Datum: flange face z = 0, motor axis, z towards the fan.

- Job: holds stator and front rotor bearing, joins motor to gear case, sheds about 70 W into fan air.
- Gear case: recess 83 H7 × 3.2, with a 1.5 O-ring at its floor and a 79.6 bore beyond; four M6 screws on a 104 circle. Its bearing plate reaches z = -3.5 at the rim, -2.5 inside radius 34.
- Rotor seal 22 × 5 from z = 0; bearing 32 × 10 from z = 8, carrying 300 N across and 190 N forwards.
- Stator Ø83.10, z 28 to 98, gripped even when heat takes 0.05 of the fit.
- Coil ends with leads: z 7.9 to 28, radii 25 to 35.
- End shield: joint z = 105, register 83.4. Four M3 ties at radius 39.7, at 45°, end at z = 19.4.
- Leads leave at the top, z = 10.5, by a grommet for an 8.5 hole; M4 earth screw beside it.
- Within 90 mm square; 30,000 a year.

Heat has to cross from stator to air, so the barrel is aluminium and grips the stator directly. A380 die-casts flange, barrel and lead pad as one piece.

The seat is 83.0 mm for a stator of 83.10, so 0.05 mm of grip remains when hot. The barrel is 89.6 mm at the flange and loses 0.5° of draft each side, which leaves 2.4 mm of wall at the rear of the seat and 1.8 mm under the 0.6 mm grooves. With 0.1 mm of interference the wall sees 0.1 / 83 × 71,000 = 86 MPa, and about 115 MPa under the grooves.

Stator seat, shield register and bearing seat all open to the rear and are cut in one chucking, because they set the air gap.

A flat pad 57 mm wide gives grommet and earth screw a level face. The front spigot steps down to a 79.3 mm nose for the O-ring, and its face is dished to clear the bearing plate.

The model, in CadQuery:

```python
"""Motor housing."""

import cadquery as cq
from math import copysign, cos, radians, sin, tan

FRAME, FRAME_R, BOLT_CIRCLE = 90, 7.5, 104
TAP_DRILL, CLEAR = {3: 2.5, 4: 3.3, 6: 5}, {3: 3.4, 4: 4.5, 6: 6.6}
STOCK, WALL, BLEND, EDGE = 0.5, 3, 0.8, 0.5  # on castings: machining stock, wall, fillet; chamfer of the flange's rear edge, and lead-in of the bearing and seal seats
DRAFT, CASE_DRAFT, BARREL_DRAFT = 2, 1, 0.5
PLAY = 0.03
LEAD_IN, SPIGOT_EDGE = 30, 0.3  # angle at the mouths of seats; chamfer of spigots
B6201_OUTSIDE, B6201_WIDTH = 32, 10
H7 = 0.01
ROTOR_SEAL_D = 22
SEAL_W = 5


def polar(r, angle):
    return r * cos(radians(angle)), r * sin(radians(angle))


BOLTS = [polar(BOLT_CIRCLE / 2, 45 + 90 * k) for k in range(4)]
SPIGOT_D = 83
SPIGOT_H = 2
RECESS_DEPTH = 3.2
FLANGE_T = 7.5
BARREL_D = 89.6
HOUSING_L = 105
NOSE_D, DISH_D, DISH_Z = 79.3, 73, -1  # the O-ring is stretched onto the nose; its gland is 1.85 x 1.2
SPIGOT = [(SPIGOT_D - PLAY, -SPIGOT_H), (NOSE_D, -RECESS_DEPTH)]
GROOVE_W, GROOVE_DEPTH, GROOVE_PITCH, GROOVE_GROUPS, GROOVES = 1.7, 0.6, 6.3, 8, 4  # they widen with the draft
PAD_W, PAD_L, SPOT_Z, SPOT_D, SPOT_DEPTH = 57, 53, 19, 9, 0.2
PAD_CORES = [((25, 38.2, -STOCK), 4.2, 21), ((24.2, 40.2, PAD_L), 5, -26)]  # mouth, diameter and depth at each side
LEAD_Z = 10.5
LEAD_HOLE = 8.5
EARTH_X = 19.3
EARTH_Z = 9.5
EARTH_THREAD = 8.8
EARTH_HOLE = 10
EARTH_BOSS, EARTH_BOSS_Y = 8, 36.5  # under the earth screw
FRONT_BEARING_Z, ABUTMENT_D, SHAFT_HOLE, REGISTER_D = 8, 27, 16, 83.4
TIE_R = 39.7
TIE_BOSS = 6
TIE_THREAD = 9.5
TIE_HOLE = 11
TIES = [polar(TIE_R, 45 + 90 * k) for k in range(4)]
STACK_Z = 28
STACK_L = 70
STATOR_D = 83
FRONT_SEAT, ROTOR_SEAL_SEAT = [(B6201_OUTSIDE + H7, FRONT_BEARING_Z)], [(ROTOR_SEAL_D, SEAL_W)]
STATOR_SEAT = [(REGISTER_D, STACK_Z + STACK_L), (STATOR_D, STACK_Z)]
STATOR_LEAD = (REGISTER_D - STATOR_D) / 2


def turned(*points):
    """The solid of an outline of (radius, z) points."""
    return cq.Workplane("XZ").polyline(points).close().revolve(360, (0, 0, 0), (0, 1, 0))


def stepped(start, steps, stock=0, draft=0):
    """A stepped shaft or bore; with stock and draft, the core that casts that bore."""
    lift = stock if start > steps[0][1] else -stock
    points = [(0, start + lift)]
    for d, end in steps:
        r = d / 2 - stock
        points += [(r, start + lift), (r - abs(end - start) * tan(radians(draft)), end + lift)]
        start = end
    return turned(*points, (0, start + lift))


def seat_line(start, steps, lead=EDGE):
    """The (radius, z) points of a stepped bore that has a lead-in at each mouth."""
    points = []
    for d, end in steps:
        points += [(round(d / 2 + lead, 3), start), (d / 2, start + copysign(lead / tan(radians(LEAD_IN)), end - start)), (d / 2, end)]
        start = end
    return list(dict.fromkeys(points))


def bored(start, steps, lead=EDGE):
    return turned((0, start), *seat_line(start, steps, lead), (0, steps[-1][1]))


def blind_hole(d, depth, drill, drill_depth):
    """A tapped or reamed hole down from z = 0, which ends in the drill's point."""
    return turned((0, 0), (d / 2, 0), (d / 2, -depth), (drill / 2, -depth), (drill / 2, -drill_depth), (0, -drill_depth - 0.3 * drill))


def barrel_section(z, r, width):
    """The grooved outline of the barrel at one height."""
    grooves = [(group + 0.5) * 360 / GROOVE_GROUPS + (k - (GROOVES - 1) / 2) * GROOVE_PITCH
               for group in range(GROOVE_GROUPS) for k in range(GROOVES)]
    places = [cq.Location((0, 0, 0), (0, 0, 1), a) * cq.Location((0, GROOVE_DEPTH / 2 - r, 0)) for a in grooves]
    section = cq.Sketch().circle(r).push(places).trapezoid(width, GROOVE_DEPTH, 50, mode="s").reset().clean()
    return section.moved(cq.Location((0, 0, z)))


def room_core():
    """The core that casts the inside, with the bosses left out of it."""
    top, shoulder = HOUSING_L + STOCK, STACK_Z + STOCK
    top_r = REGISTER_D / 2 - 0.4
    shoulder_r = top_r - (top - shoulder) * tan(radians(BARREL_DRAFT))
    floor_r = shoulder_r - (shoulder - WALL) * tan(radians(CASE_DRAFT))
    room = turned((0, top), (top_r, top), (shoulder_r, shoulder), (floor_r, WALL), (0, WALL))
    room = room.cut(stepped(FRONT_BEARING_Z + B6201_WIDTH, [(B6201_OUTSIDE + 2 * WALL, 0)], draft=-DRAFT))
    tie_boss = stepped(shoulder, [(TIE_BOSS, STOCK)], draft=-CASE_DRAFT)
    for x, y in TIES:
        room = room.cut(tie_boss.translate((x, y, 0)))
    earth_boss = stepped(EARTH_Z + EARTH_BOSS / 2, [(EARTH_BOSS, 0)], draft=-DRAFT)
    room = room.cut(earth_boss.translate((EARTH_X, EARTH_BOSS_Y, 0)))
    return room.faces("<Z").edges().fillet(BLEND)


def housing_casting():
    lean = (HOUSING_L + 2 * STOCK) * tan(radians(BARREL_DRAFT))
    barrel = (
        cq.Workplane("XY")
        .placeSketch(
            barrel_section(-STOCK, BARREL_D / 2, GROOVE_W),
            barrel_section(HOUSING_L + STOCK, BARREL_D / 2 - lean, GROOVE_W + lean),
        )
        .loft(ruled=True)
    )
    flange = (
        cq.Workplane("XY", origin=(0, 0, -STOCK))
        .placeSketch(cq.Sketch().rect(FRAME, FRAME).vertices().fillet(FRAME_R))
        .extrude(FLANGE_T + STOCK, taper=BARREL_DRAFT)
        .faces(">Z").edges().chamfer(EDGE)
    )
    pad = (
        cq.Workplane("XY", origin=(0, FRAME / 4, -STOCK))
        .rect(PAD_W, FRAME / 2)
        .extrude(PAD_L + STOCK, taper=BARREL_DRAFT)
    )
    relief = (ABUTMENT_D + 2 * STOCK, FRONT_BEARING_Z - 1 - STOCK)
    housing = (
        barrel.union(flange)
        .union(pad)
        .union(stepped(0, SPIGOT, -STOCK, DRAFT))
        .cut(stepped(-RECESS_DEPTH - STOCK, [(DISH_D, DISH_Z)], draft=LEAD_IN))
        .cut(stepped(DISH_Z, ROTOR_SEAL_SEAT, STOCK, DRAFT))
        .cut(room_core())
        .cut(stepped(FRONT_BEARING_Z + B6201_WIDTH, [*FRONT_SEAT, relief], STOCK, DRAFT))
    )
    for (x, y, z), d, depth in PAD_CORES:
        core = stepped(z, [(d, z + depth)], draft=CASE_DRAFT)
        housing = housing.cut(core.translate((x, y, 0))).cut(core.translate((-x, y, 0)))
    return housing


def on_pad(x, z):
    """A place on the drafted top of the lead pad."""
    return cq.Location((x, FRAME / 2, -STOCK), (1, 0, 0), BARREL_DRAFT - 90) * cq.Location((0, -z - STOCK, 0))


def pad_hole(place, d, depth):
    return cq.Workplane(cq.Plane(place)).circle(d / 2).extrude(-depth)


spigot_r, nose_r = (SPIGOT_D - PLAY) / 2, NOSE_D / 2
envelope = turned(
    (0, HOUSING_L), (FRAME, HOUSING_L), (FRAME, 0),
    (spigot_r, 0), (spigot_r, SPIGOT_EDGE - SPIGOT_H), (spigot_r - SPIGOT_EDGE, -SPIGOT_H),
    (nose_r, -SPIGOT_H), (nose_r, SPIGOT_EDGE - RECESS_DEPTH), (nose_r - SPIGOT_EDGE, -RECESS_DEPTH),
    (0, -RECESS_DEPTH),
)
through_holes = (
    cq.Workplane("XY")
    .circle(SHAFT_HOLE / 2)
    .pushPoints(BOLTS)
    .circle(CLEAR[6] / 2)
    .extrude(HOUSING_L, both=True)
)

housing = (
    housing_casting()
    .intersect(envelope)
    .cut(bored(HOUSING_L, STATOR_SEAT, STATOR_LEAD))
    .cut(bored(FRONT_BEARING_Z + B6201_WIDTH, FRONT_SEAT))
    .cut(bored(DISH_Z, ROTOR_SEAL_SEAT))
    .cut(through_holes)
)

tie_hole = blind_hole(3, TIE_THREAD, TAP_DRILL[3], TIE_HOLE)
for x, y in TIES:
    housing = housing.cut(tie_hole.translate((x, y, STACK_Z)))

earth_hole = blind_hole(4, EARTH_THREAD, TAP_DRILL[4], EARTH_HOLE)
housing = (
    housing.cut(pad_hole(on_pad(0, LEAD_Z), LEAD_HOLE, LEAD_HOLE))
    .cut(pad_hole(on_pad(EARTH_X, EARTH_Z), SPOT_D, SPOT_DEPTH))
    .cut(pad_hole(on_pad(-EARTH_X, SPOT_Z), SPOT_D, SPOT_DEPTH))
    .cut(cq.Workplane(obj=earth_hole.val().moved(on_pad(EARTH_X, EARTH_Z))))
)

result = housing
```
